On a microscope's stage, this holder locates a glass slide of 76 x 26 x 1 mm and carries the sprung finger that pushes it home. Measured from the slide's rear right corner, it is fixed by two M3 screws 33 mm behind, 29 and 68 mm to the left, on a cross slide whose top stands 0.1 mm above the stage; the finger, 1 mm thick and lying at that same height, swings 42.5 degrees on a 6 mm pivot 104.5 mm left and 32 mm behind, and needs a stop at each end. From where it touches the seated slide, it swings 36 degrees open and 6.5 degrees the other way. Its own bent-up lug, which takes the spring's other leg, then stands 6 to 8.5 mm left of the pivot and 11.1 mm behind it. The finger's torsion spring pushes to the right with about 6 N, 11.1 mm behind the pivot, 6 mm right of it and 4.1 mm above the cross slide. Objective tips pass 1.3 mm above the stage, over the slide and up to 8 mm behind it. Expect ethanol, immersion oil and 4,000 pieces a year.

Headroom decides the sheet: the objective's tip is 1.3 mm above the stage, and 1 mm sheet on the cross slide reaches 1.1 mm. A 1.5 mm sheet would be struck. Stainless 304 stands ethanol and oil without a coating that could wear off at the slide's edges.

Laser cutting gives the two locating edges in one pass, 75 mm along the slide's rear and 25 mm down its right end. A 3.2 mm hole relieves their inner corner, so the glass corner can't ride on a radius and sit crooked.

The finger must lie level with the slide, so the holder's left end is joggled up by 1.05 mm and the finger swings beneath it. This raised part starts 11 mm beyond the slide's left end, out of the focused objective's way.

A lug 2.5 mm wide is bent up for the spring, which presses on its edge, the stiff way. The rear edge and a small ear beside the lug stop the finger at both ends.

The model, in FreeCAD:

```python
"""Slide holder. x runs to the right and y to the rear; the slide's rear right corner is at SLIDE_CORNER, and z = 0 is the cross slide's top."""

import math
import FreeCAD as App
import Part
from FreeCAD import Vector

CROSS_Y = 60
THUMB_X = (-48.5, -9.5)
FINGER_AT, FINGER_SWING, SHEET_T = (-85, 59), (-36, 6.5), 1  # holder and finger pass under the focused 100x
SLIDE, SLIDE_CORNER = (76, 26, 1), (19.5, 27)  # ISO 8037 slide
JOGGLE_X = -68
JOGGLE = 1.05
JOGGLE_ANGLE = 20
COIL_R = 5.6
COIL_WIRE = 0.8
LUG_X, LUG_Y, LUG_H = (COIL_R + COIL_WIRE / 2, 8.5), 11.1, 4.6  # the bent-up lugs that the spring's legs bear on
XZ = App.Rotation(Vector(1, 0, 0), 90)
YZ = App.Rotation(Vector(1, 1, 1), 120)


def slope(angle):
    return math.tan(math.radians(angle))


def pad(face, z0, z1):
    """A face extruded from z0 to z1."""
    return face.translated(Vector(0, 0, z0)).extrude(Vector(0, 0, z1 - z0))


def outline(*corners):
    """A polygon; a third number rounds its corner."""
    points = [Vector(c[0], c[1], 0) for c in corners]
    bends = []
    for i, corner in enumerate(corners):
        p = points[i]
        r = corner[2] if len(corner) == 3 else 0
        if not r:
            bends.append((p, None, p))
            continue
        a = (points[i - 1] - p).normalize()
        b = (points[(i + 1) % len(points)] - p).normalize()
        half = a.getAngle(b) / 2
        reach = r / math.tan(half)
        middle = p + (a + b).normalize() * (r / math.sin(half) - r)
        bends.append((p + a * reach, middle, p + b * reach))
    edges = []
    for i, (start, middle, end) in enumerate(bends):
        edges.append(Part.LineSegment(bends[i - 1][2], start).toShape())
        if middle is not None:
            edges.append(Part.Arc(start, middle, end).toShape())
    return Part.Face(Part.Wire(edges))


def bent_strip(*path, ends=(-80, 80), on=XZ):
    """Folded sheet; path is the middle of its thickness."""
    points = [Vector(u, v, 0) for u, v in path]
    ways = [(q - p).normalize() for p, q in zip(points, points[1:])]
    left, right = [], []
    for p, a, b in zip(points, ways[:1] + ways, ways + ways[-1:]):
        shift = Vector(-a.y - b.y, a.x + b.x, 0) * (SHEET_T / 2 / (1 + a.dot(b)))
        turn = a.cross(b).z
        radius, change = 0, 0
        if abs(turn) > 1e-6:
            radius, change = 1.5 * SHEET_T, math.copysign(SHEET_T / 2, turn)
        left.append((p.x + shift.x, p.y + shift.y, radius - change))
        right.append((p.x - shift.x, p.y - shift.y, radius + change))
    strip = pad(outline(*right, *reversed(left)), *ends)
    return strip.transformed(App.Placement(Vector(0, 0, 0), on).toMatrix())


def spring_lug(x, y, z, side):
    return bent_strip((y + LUG_Y - 4, z), (y + LUG_Y, z), (y + LUG_Y, z + LUG_H), ends=[x + side * edge for edge in LUG_X], on=YZ)


def holder_plan(stretch=0, lug=LUG_Y - 1.6):
    """Stretch is what the joggle takes up of the flat blank, lug where the lug ends. The finger's lug stops on the rear edge and on the ear."""
    (x, y), (px, py) = SLIDE_CORNER, (FINGER_AT[0] - stretch, FINGER_AT[1])
    front, rear, (inner, outer) = y - SLIDE[1] - 3, 9, LUG_X
    ear = [(-inner / math.cos(math.radians(FINGER_SWING[0])) - v * slope(FINGER_SWING[0]), v) for v in (13, rear)]
    edge = [(outer, rear), (outer, lug), (inner, lug), (inner, rear), (inner - 1.2, rear), (inner - 1.2, 13), *ear]
    plan = outline((px - 12, py - 15, 6), (JOGGLE_X + 4, py - 15, 4), (x - SLIDE[0] - 2, y, 2), (x, y), (x, front, 2), (x + 10.5, front, 3),
                   (x + 10.5, py + rear, 4), *[(px + u, py + v) for u, v in edge], (px - 12, py + rear, 1.5))
    holes = [(x, y, 1.6), *[(t, CROSS_Y, 1.6) for t in THUMB_X], (px, py, 3.1)]
    for u, v, r in holes:
        circle = Part.Circle(Vector(u, v, 0), Vector(0, 0, 1), r).toShape()
        plan = plan.cut(Part.Face(Part.Wire(circle)))
    return plan.Faces[0]


low, high = SHEET_T / 2, SHEET_T / 2 + JOGGLE
holder = bent_strip((40, low), (JOGGLE_X, low), (JOGGLE_X - JOGGLE / slope(JOGGLE_ANGLE), high), (-110, high))
holder = holder.common(pad(holder_plan(), -1, 5))
holder = holder.fuse(spring_lug(*FINGER_AT, high, 1)).removeSplitter()

result = holder
Part.show(result)
```
